One shaft carries a motor's rotor, its cooling fan and, on its overhung end, a pump impeller, at 3,500 rpm and beside a water seal that may weep. Places count from the motor's face, forwards positive. A 30 x 62 x 16 bearing sits from -26 to -10, held in front by a 1.5 circlip, and a 25 x 52 x 15 one from -251 to -266. The rotor core, bore 39, lies from -188 to -76 over a 12 x 8 x 45 key. The fan starts at -290 on a 20 seat with a flat 8.5 from the axis, and a 1.2 circlip follows 32.1 behind. The shaft passes through the end shields in a 24.5 hole from -277 to -268.5 and a 30.5 hole from -6 to 3.5. In front, NEMA 184JM fixes a 25.4 sleeve seat from a shoulder at 16, a 22.21 impeller seat ending at 108, and a 3/8-16 thread in the end. The impeller's key is 4.76 square, 28 long and centred at 91. It transmits 15.3 N m and takes 450 N sideways at 105. Make 1,500 a year.

Weeping water decides the material: 420 stainless, in one piece 434 long. The diameters step down both ways from 40 just ahead of the rotor, so every part slides on from its own end. The bearings, the sleeve and the fan each stop at a shoulder.

The sideways load stresses the shaft most at the step to 25.4: 450 x 89 / 1,609 = 25 MPa, which is low for this steel. The standard's diameters are therefore strong enough.

Bearing seats are 0.012 over nominal for a light press fit, and the rotor's seat is 39.06 for a shrink fit. The sleeve seat ends at 73 and the shaft at 108, so that sleeve and hub can each stand 1 proud and be clamped in one stack by the end screw.

All seats are ground between one pair of centres, which keeps rotor, bearings and impeller on one axis. The front centre is 11 across, wider than the 3/8 in thread, so the thread doesn't spoil it. Shoulders have small cones that lead the next part on.

The part in CadQuery (millimetres):

```python
"""Shaft."""

from math import radians, tan
import cadquery as cq

INCH = 25.4
EDGE = 0.5
SCREW_D = 3 / 8 * INCH
SCREW_PITCH = INCH / 16
THREADS = {4: (0.7, 3.3), 5: (0.8, 4.2), 8: (1.25, 6.8), 10: (1.5, 8.5), SCREW_D: (SCREW_PITCH, 8)}  # pitch, tap drill
TAP_RUNOUT = 3  # pitches drilled beyond a blind thread
PILOT_H = 3.5
COLLAR_D, SLEEVE_SEAT_D, HUB_BORE, SHAFT_PLAY = 29.4, INCH, 7 / 8 * INCH, 0.013  # seats of 1.0000 and 0.8745 in, ground to h6
COLLAR_END, SLEEVE_SEAT_END, SHAFT_END = 16, 73, 108
KEY = 3 / 16 * INCH
KEY_L = 28
KEY_AT = 91
KEY_FLOOR = 8.5
SHAFT_TAP_L = 21
CORE_FRONT = -76
ROTOR_BORE = 39
ROTOR_GRIP = 0.06
ROTOR_KEY = (12, 8, 45)
ROTOR_KEY_AT = -107
ROTOR_KEY_FLOOR = 14.5
FRONT_BEARING, REAR_BEARING = (30, 62, 16), (25, 52, 15)  # 6206 and 6205
BEARING_GRIP = 0.012
FRONT_BEARING_AT = -26
REAR_BEARING_AT = -251
FRONT_BEARING_END = FRONT_BEARING_AT + FRONT_BEARING[2]
BEARING_CLIP, FAN_CLIP, CLIP_PLAY = (28.6, 1.5), (19, 1.2), 0.1  # DIN 471 30 and 20: groove and thickness
BAR_D, TAIL_END, CENTRE_D, TAIL_CENTRE_D = 40, -326, 11, 5
REAR_COLLAR_D, REAR_COLLAR_L = 32, 10  # ahead of the rear bearing's inner ring, which stops against it
SHAFT_HOLE_REAR = 24.5
FAN_AT = -290
FAN_HUB_L = 32
FAN_SEAT_D = 20
FAN_FLAT = 8.5
FAN_CLIP_AT = FAN_AT - FAN_HUB_L - CLIP_PLAY
SHAFT_STEPS = [(FAN_SEAT_D, TAIL_END), (SHAFT_HOLE_REAR - 0.5, FAN_AT),
               (REAR_BEARING[0] + BEARING_GRIP, REAR_BEARING_AT - REAR_BEARING[2] - 2), (REAR_COLLAR_D, REAR_BEARING_AT),
               (ROTOR_BORE + ROTOR_GRIP, REAR_BEARING_AT + REAR_COLLAR_L), (BAR_D, CORE_FRONT), (FRONT_BEARING[0] + BEARING_GRIP, FRONT_BEARING_AT),
               (COLLAR_D, PILOT_H), (SLEEVE_SEAT_D, COLLAR_END), (HUB_BORE - SHAFT_PLAY, SLEEVE_SEAT_END), (0, SHAFT_END)]
BEARING_GROOVE = (BEARING_CLIP[0], FRONT_BEARING_END - CLIP_PLAY, BEARING_CLIP[1] + CLIP_PLAY)
FAN_GROOVE = (FAN_CLIP[0], FAN_CLIP_AT - FAN_CLIP[1], FAN_CLIP[1] + CLIP_PLAY)
KEY_SEAT, ROTOR_KEY_SEAT = (0, KEY_FLOOR, KEY_AT), (0, ROTOR_KEY_FLOOR, ROTOR_KEY_AT)


def turned(points):
    """A half section (r, z), revolved about the shaft's axis."""
    return cq.Workplane("XZ").polyline(points).close().revolve(360, (0, 0, 0), (0, 1, 0))


def tapped_hole(d, depth):
    pitch, drill = THREADS[d]
    top = cq.Workplane("XY", origin=(0, 0, SHAFT_END))
    return top.circle(drill / 2).extrude(-(depth + TAP_RUNOUT * pitch)).union(top.circle(d / 2).extrude(-depth))


def shaft_profile():
    """Points (r, z) along a stepped shaft: each shoulder has a lead-in, and a small step is a plain cone."""
    points, last = [], 0
    for d, z in SHAFT_STEPS:
        low, high, side = min(d / 2, last), max(d / 2, last), 1 if d / 2 > last else -1
        shoulder = [(high - EDGE, z)] if high - low > 2 * EDGE else []
        points += [(low, z), *shoulder, (high, z + side * 2 * EDGE)][::side]
        last = d / 2
    return points


shaft = turned(shaft_profile())
for d, z, width in (BEARING_GROOVE, FAN_GROOVE):
    shaft = shaft.cut(cq.Workplane("XY", origin=(0, 0, z)).circle(BAR_D).circle(d / 2).extrude(width))
shaft = shaft.cut(tapped_hole(SCREW_D, SHAFT_TAP_L))
for end, d, inward in ((SHAFT_END, CENTRE_D, -1), (TAIL_END, TAIL_CENTRE_D, 1)):  # all seats are ground between these centres
    shaft = shaft.cut(turned([(0, end), (d / 2, end), (0, end + inward * d / 2 / tan(radians(30)))]))
for seat, width, length in ((KEY_SEAT, KEY, KEY_L), (ROTOR_KEY_SEAT, ROTOR_KEY[0], ROTOR_KEY[2])):
    shaft = shaft.cut(cq.Workplane("ZX", origin=seat).slot2D(length, width).extrude(width))
# the flat that drives the fan
shaft = shaft.cut(
    cq.Workplane("XY", origin=(0, FAN_FLAT, TAIL_END)).box(BAR_D, BAR_D, FAN_AT - TAIL_END, centered=(True, False, False))
)

result = shaft
```
